A cutting head on a robotic mower hangs by its cover from a strap, and two forked arms, one above the other, guide it. This case holds its motor and drive card and is what the arms grip. Heights count from the blades, on the spindle's axis: the motor, 70 mm across and 46 high, seats at 26.1 with a 22 mm pilot and four M4 screws from below on a 48 mm circle; an 80 mm card lies at 78; a flat cover with a gasket seats at 109.6 on M4 screws at (±37, ±37); the arms' M6 pivot screws enter from both sides at heights 56 and 98, against faces at x ±56; a guard bolts under the case at 21. Motor and card give off up to 16 W, a stump loads each lower pivot with 450 N, wet clippings cover everything, and 2,500 are needed a year.

Sealing, heat and four threaded pivots in one body point to a metal casting. At 2,500 a year die casting in A380 pays, and only the pilot, holes and threads are machined.

The case is a cup 96 mm across at the top with 3.5 mm walls and about 1° of draft. With some 0.04 m² of surface and 10 W/m²K, 16 W warms it by about 40 K.

On each side a pad runs out to x 56 for the pivots. Ribs inside, just clear of the card, leave about 4 mm of metal behind the 10.5 mm deep pivot holes, so no water follows a screw in. A slot cored into each pad between the pivots keeps the metal from gathering there. Two side slides form the pads' outer details.

Small pads 1.6 mm high at the motor and cover screws limit how far the 2 mm gaskets are squeezed. The screws then tighten metal to metal.

The model, in CadQuery:

```python
"""Motor case."""

from math import cos, radians, sin, sqrt
import cadquery as cq

SIDES = (-1, 1)
CLEAR = {3: 3.4, 4: 4.5, 5: 5.5, 6: 6.6}  # clearance holes
CASE_R, CASE_Z, CASE_TOP, CASE_WALL, CASE_PAD_X = 48, 21, 108, 3.5, 56
CUTTER_PILOT = 22
CUTTER_PCD = 48
CARD_D = 80
GASKET_GAP = 1.6
STOP_PAD_R = 4
PIVOT_DEPTH = 10.5
CAP_Z = CASE_TOP + GASKET_GAP
CAP_SCREW = 37
PIVOT_Z = (56, 98)


def ring(count, pcd, start=0):
    return [(pcd / 2 * cos(radians(start + 360 * k / count)), pcd / 2 * sin(radians(start + 360 * k / count))) for k in range(count)]


def turned(points):
    """The solid revolved about z, from (radius, z) corners."""
    return cq.Workplane("XZ").polyline(points).close().revolve(360, (0, 0, 0), (0, 1, 0))


CAP_SCREWS = [(s * CAP_SCREW, t * CAP_SCREW) for s in SIDES for t in SIDES]


def case_room():
    """The inside, less a rib behind each pair of pivots, which keeps their holes blind."""
    r = CASE_R - CASE_WALL
    room = turned([(0, CASE_Z + CASE_WALL), (r - 1.6, CASE_Z + CASE_WALL), (r, CASE_TOP), (0, CASE_TOP)])
    room = room.edges("<Z").fillet(2)
    ribs = (
        cq.Workplane("XY", origin=(0, 0, CASE_Z))
        .rarray(CARD_D + 11, 1, 2, 1)
        .rect(10, 11)
        .extrude(CASE_TOP - CASE_Z, taper=1)
    )
    return room.cut(ribs)


def case_casting():
    case = turned([(0, CASE_Z), (CASE_R - 1.6, CASE_Z), (CASE_R, CASE_TOP), (0, CASE_TOP)])
    case = case.edges("<Z").fillet(3)
    lugs = (
        cq.Workplane("YX", origin=(0, 0, CASE_TOP))
        .polarArray(CAP_SCREW * sqrt(2) - 4, 45, 360, 4)
        .slot2D(18, 10)
        .extrude(12, taper=2)
    )
    end_y, end_z = 6.5 * cos(radians(1)), PIVOT_Z[0] - 6.5 * sin(radians(1))
    pivot_pads = (
        cq.Workplane("YZ")
        .moveTo(-end_y, end_z)
        .threePointArc((0, PIVOT_Z[0] - 6.5), (end_y, end_z))
        .lineTo(7.4, CASE_TOP)
        .lineTo(-7.4, CASE_TOP)
        .close()
        .extrude(CASE_PAD_X, both=True)
    )
    # land for the gate
    land = cq.Workplane("XY").box(26, 4, 2.5).translate((0, CASE_R - 2, CASE_TOP - 2.5 / 2))
    case = case.union(lugs).union(pivot_pads).union(land).cut(case_room())

    stop_pad = cq.Solid.makeCone(STOP_PAD_R, STOP_PAD_R - 0.1, GASKET_GAP)
    stop_pads = (
        cq.Workplane("XY")
        .pushPoints(
            [(x, y, CASE_TOP) for x, y in CAP_SCREWS]
            + [(x, y, CASE_Z + CASE_WALL) for x, y in ring(4, CUTTER_PCD, 45)]
        )
        .eachpoint(lambda loc: stop_pad.moved(loc), True)
    )
    case = case.union(stop_pads)

    recess = (
        cq.Workplane("ZY", origin=(CASE_PAD_X, 0, sum(PIVOT_Z) / 2))
        .slot2D(29, 7.5)
        .extrude(10, taper=4)
    )
    return case.cut(recess).cut(recess.mirror("YZ"))


def make_motor_case():
    case = (
        case_casting()
        .copyWorkplane(cq.Workplane("XY", origin=(0, 0, CAP_Z)))
        .pushPoints([(0, 0)])
        .hole(CUTTER_PILOT)
        .copyWorkplane(cq.Workplane("XY", origin=(0, 0, CAP_Z)))
        .pushPoints(ring(4, CUTTER_PCD, 45))
        .hole(CLEAR[4])
        .copyWorkplane(cq.Workplane("XY", origin=(0, 0, CAP_Z)))
        .pushPoints(CAP_SCREWS)
        .hole(4)
    )
    for s in SIDES:
        side = cq.Plane(origin=(s * CASE_PAD_X, 0, 0), xDir=(0, s, 0), normal=(s, 0, 0))
        case = (
            case.copyWorkplane(cq.Workplane(side))
            .pushPoints([(0, z) for z in PIVOT_Z])
            .cboreHole(5, 6, PIVOT_DEPTH - 1.5, PIVOT_DEPTH)
        )
    return case


result = make_motor_case()
```
